A strain wave gear in a robot's wrist must be fixed to the joint's housing by this part. Its peak torque is 107 N m. Heights count from the back face of the housing's inner web.

1. Web: 6 mm thick, bore 60 mm. Against its front face lies the output bearing's outer ring, with sixteen M3 threads on a 70 mm circle, the first at 11.25°. M3 × 20 screws are to reach these.
2. Gear: its fixed ring, 70 mm outside, seats at height 11. It has a centring spigot of 54 mm, 3 mm long, and sixteen M3 screws on a 62 mm circle, the first at 0°, that reach 6 mm past its face.
3. The gear's flexing cup, 51 mm across, turns inside.
4. The gear must be centred on the output bearing, not on the cast housing.
5. Room round the part: 82 mm.
6. Grease on the inside. Flange sealant closes the part's faces to the web and the gear.
7. Make 400 a year.

Two rows of screws and a centring bore make this a plain turned ring, in 6061-T6.

It is 80 mm outside and 11 mm thick. One 54 mm bore runs right through: it centres the gear's spigot and clears the cup by 1.5 mm all round.

A lip of 59.94 mm enters the web's 60 mm bore. That play is deliberate. The ring is set true to the output bearing with a gauge before its screws are tightened, so errors of the casting don't reach the gear.

The two rows of screws are staggered by 11.25°, which leaves 3 mm between threads and counterbores. The heads are sunk by 3.5 mm, so the gear seats flat over them. The gear's threads are 7 mm deep and blind, and let no grease through.

Friction carries the torque. On the 62 mm circle it is 107 / 0.031 = 3.5 kN, or 216 N a screw. At a friction of 0.15 that asks 1.4 kN of clamping from each M3.

CAD program (FreeCAD, mm):

```python
"""Small gear ring. The web's back face, from which the brief counts heights, lies at z = 27."""

import math

import FreeCAD as App
import Part
from FreeCAD import Vector

EDGE = 0.5  # lead-in chamfer
SLIP = 0.03  # a pilot's clearance; the lip has twice as much in the web
POINT = 140  # drill point
PITCH = {3: 0.5}
CLEAR = {3: 3.4}
COUNTERBORE = {3: 6}
FLANGE_DISC = 8
ADAPTER = 9
MOTOR_FLANGE = 6

# wrist 1 and wrist 2: size 20 strain wave set, 50 x 14 motor
bearing_width = 12
case_circle = 70
case_screw = 3
web = 6
web_bore = 60
ring = 11
ring_d = 80
gear_pilot = 54
gear_circle = 62
gear_width = 14
gear_screw = (3, 35)
gear_bolts = 16

bearing_z = FLANGE_DISC + 1
web_z = bearing_z + bearing_width
ring_z = web_z + web
gear_z = ring_z + ring


def revolved(corners):
    """The round solid with these (radius, z) corners."""
    points = [Vector(r, 0, z) for r, z in corners]
    face = Part.Face(Part.makePolygon(points + points[:1]))
    return face.revolve(Vector(0, 0, 0), Vector(0, 0, 1), 360)


def polar(radius, angle):
    return radius * math.cos(math.radians(angle)), radius * math.sin(math.radians(angle))


def circle_of(d, count, start=0):
    return [polar(d / 2, start + 360 * k / count) for k in range(count)]


def gear_places():
    return circle_of(gear_circle, gear_bolts)


def case_places():
    """Between the gear's screws."""
    return circle_of(case_circle, gear_bolts, 180 / gear_bolts)


def gear_ring_profile():
    """It has play in the housing, and is centred on the output bearing's bore with a gauge before its screws are tightened."""
    start = ring_z - web + 2
    lip = web_bore / 2 - SLIP
    outer = ring_d / 2
    inner = gear_pilot / 2
    return [
        (lip - EDGE, start),
        (lip, start + EDGE),
        (lip, ring_z),
        (outer - EDGE, ring_z),
        (outer, ring_z + EDGE),
        (outer, gear_z - EDGE),
        (outer - EDGE, gear_z),
        (inner + EDGE, gear_z),
        (inner, gear_z - EDGE),
        (inner, start + EDGE),
        (inner + EDGE, start),
    ]


def case_hole():
    """A clear through hole with a counterbore, down from z = 0."""
    radius = CLEAR[case_screw] / 2
    head = COUNTERBORE[case_screw] / 2
    counterbore = case_screw + 0.5
    bottom = -ring - 1
    return revolved([(0, bottom), (radius, bottom), (radius, -counterbore), (head, -counterbore), (head, 0), (0, 0)])


def gear_hole():
    """A blind tapped hole, drilled deeper than its thread, down from z = 0."""
    d, length = gear_screw
    grip = gear_width + ADAPTER + MOTOR_FLANGE
    depth = length - grip + 2 * PITCH[d]
    drill = (d - PITCH[d]) / 2
    drill_depth = depth + 2.5 * PITCH[d]
    tip = drill / math.tan(math.radians(POINT / 2))
    return revolved([(0, -drill_depth - tip), (drill, -drill_depth), (drill, -depth), (d / 2, -depth), (d / 2, 0), (0, 0)])


part = revolved(gear_ring_profile())
for hole, places in ((case_hole(), case_places()), (gear_hole(), gear_places())):
    part = part.cut([hole.translated(Vector(x, y, gear_z)) for x, y in places])

result = part
Part.show(result)
```
